- One trunnion of a robot's pitch joint, with a gear shaft running through it. A reducer carries the joint's other side.
- Distances go outward from the wrist's centre, along the pitch axis.
- Fixed housing: face at 72 mm, bore 66 reaching in to 46, four M5 threads on a 76 circle, an O-ring of 84 mm bore and 1.5 mm cord in the face.
- Tilting body: runs on a ball bearing 90 × 115 × 13, from 87 to 100, and a lip seal 90 × 115 × 9, from 77 to 86 in the same plain bore. Its gear room begins at 104.
- Shaft: two ball bearings 20 × 42 × 12, at 52 to 64 and 92 to 104. The shaft's inner end carries a mitre gear 64 mm across, and must come out together with this part.
- Retainer: a steel ring 92 mm across and 3 mm thick, with a 37 mm bore, on this part's outer face at 104 mm, under the heads of the four M5 × 45 screws.
- Load: 140 kg hangs 0.7 m below the joint. A swing start at 12 m/s² along the pitch axis tips it with 1.18 kN m; over the 0.22 m to the reducer's bearings that is 5.4 kN. With the weight, take 7 kN.
- 600 a year, in grease.

All surfaces here are round and share one axis, so the part is turned, from C45. The bearing seats outside and inside must run true to each other for the gears to mesh.

A 65.94 mm spigot centres it in the housing, and the step at 72 mm seats metal to metal, so no gasket can shift the gear. The 64 mm gear passes through the 66 mm bore, which lets the shaft be built up on the bench.

Outside, a 90.02 mm journal takes the bearing as a press fit and also serves the seal. A 96 mm collar at the outer end stops the bearing.

The journal would cut the seal if it were pushed through one already in the body: its 0.5 mm chamfer starts at 89 mm, and the free lip is only about 88 mm across. The usual chamfer, from 85.5 mm, would uncover the O-ring, which is 87 mm outside. So both go on at the bench: first the bearing, warmed to 100 °C so that it doesn't scrape the seal's track, then the seal, over a cone slipped on the spigot. They enter the body together, pressed on the bearing's outer ring.

Inside, a 42 mm bore runs through to a 4 mm lip of 37 mm bore, which stops the first shaft bearing; the retainer stops the second. The M5 screws pass lengthwise through the 24 mm wall. With the load 21.5 mm from the seat, the moment is only 7,000 × 0.0215 = 150 N m.

The part in CadQuery (millimetres):

```python
"""Cross cartridge."""

import cadquery as cq

CLEAR = {3: 3.4, 4: 4.5, 5: 5.5, 6: 6.6, 8: 9, 10: 11, 12: 13.5, 16: 17.5, 20: 22}
LEAD_IN = 0.5
PLAY = 0.06
PRESS = 0.02
BARREL_LEFT = 72
GEAR_FLOOR = 104

# On the bench the bearing goes on warm, and then the seal over a cone, as the journal's short chamfer would cut its lip.
spigot = (66 - PLAY) / 2
journal = (90 + PRESS) / 2
flange = 96 / 2
outside = [
    (spigot - LEAD_IN, 48),
    (spigot, 48 + LEAD_IN),
    (spigot, BARREL_LEFT),
    (journal - LEAD_IN, BARREL_LEFT),
    (journal, BARREL_LEFT + LEAD_IN),
    (journal, 100),
    (flange - LEAD_IN, 100),
    (flange, 100 + LEAD_IN),
    (flange, GEAR_FLOOR - LEAD_IN),
    (flange - LEAD_IN, GEAR_FLOOR),
]
inside = [
    (37 / 2 + LEAD_IN, 48),
    (37 / 2, 48 + LEAD_IN),
    (37 / 2, 52 - LEAD_IN),
    (37 / 2 + LEAD_IN, 52),
    (42 / 2, 52),
    (42 / 2, GEAR_FLOOR - LEAD_IN),
    (42 / 2 + LEAD_IN, GEAR_FLOOR),
]

result = (
    cq.Workplane("XZ")
    .polyline(outside + inside[::-1])
    .close()
    .revolve(360, (0, 0), (0, 1))
    # Clearance holes for the M5 cartridge screws
    .copyWorkplane(cq.Workplane("XY", origin=(0, 0, GEAR_FLOOR)))
    .polarArray(76 / 2, 45, 360, 4)
    .hole(CLEAR[5])
)
```
